A small petrol drone has a hatch in its deck, a plastic sheet only 1.3 mm thick, and this part backs the sheet from below so that the hatch can be screwed down and opened often. Measured from the hatch's middle, the deck's opening is 194 mm long and 158 mm wide with 10 mm corners, and six 2.9 × 9.5 mm tapping screws come down through a 1.5 mm cover at 0 and 98 mm fore and aft, 85.5 mm to either side; the deck's underside is flat for 187 mm across. Air at 30 m/s lifts the cover with about 22 N, petrol vapour is present, and 24 are needed a year.

Thin sheet cannot hold a tapping screw, so the job is to put enough material under six holes without narrowing the opening. I cut a ring from 6 mm plywood by laser and seal it against petrol.

Cover, deck and glue take 2.9 mm of each screw. The remaining 6.6 mm passes right through the ply, and about 4 mm of it grips with full thread, ahead of the tapered point. The pilot holes are 2.3 mm.

The inside matches the deck's opening, corners included. The outside is 220 × 184 mm, which stays on the flat part of the deck and makes the long sides 13 mm wide. Each screw sits in the middle of that width, with 5.3 mm of wood on either side of its pilot hole. The ring gives nearly 100 cm² of glue area under the deck. At 22 N over six screws, each carries under 4 N, so repeated opening matters more than air load. Bare plywood threads would wear loose, so before the ring is glued in, I drive a screw into each pilot hole and take it out, soak the threads with thin cyanoacrylate and let it harden. At each closing the screws are started by hand in the same threads.

CAD program (CadQuery, mm):

```python
"""Top hatch frame."""

import cadquery as cq

SIDES = (-1, 1)
TOP_HATCH = (178, 220, 184)
HATCH_LAP = 13
HATCH_FRAME_T = 6
PILOT = {2.2: 1.75, 2.9: 2.3}


def hatch_screws(hatch):
    _, length, width = hatch
    return [(x, side * (width - HATCH_LAP) / 2) for x in (12 - length / 2, 0, length / 2 - 12) for side in SIDES]


def hatch_opening(hatch):
    _, length, width = hatch
    return (
        cq.Workplane("XY")
        .rect(length - 2 * HATCH_LAP, width - 2 * HATCH_LAP)
        .extrude(HATCH_FRAME_T)
        .edges("|Z")
        .fillet(10)
    )


def make_hatch_frame(hatch):
    return (
        cq.Workplane("XY")
        .rect(hatch[1], hatch[2])
        .extrude(HATCH_FRAME_T)
        .edges("|Z")
        .fillet(12)
        .cut(hatch_opening(hatch))
        .faces(">Z")
        .workplane(origin=(0, 0, HATCH_FRAME_T))
        .pushPoints(hatch_screws(hatch))
        .hole(PILOT[2.9])  # the threads are hardened with thin cyanoacrylate
    )


result = make_hatch_frame(TOP_HATCH)
```
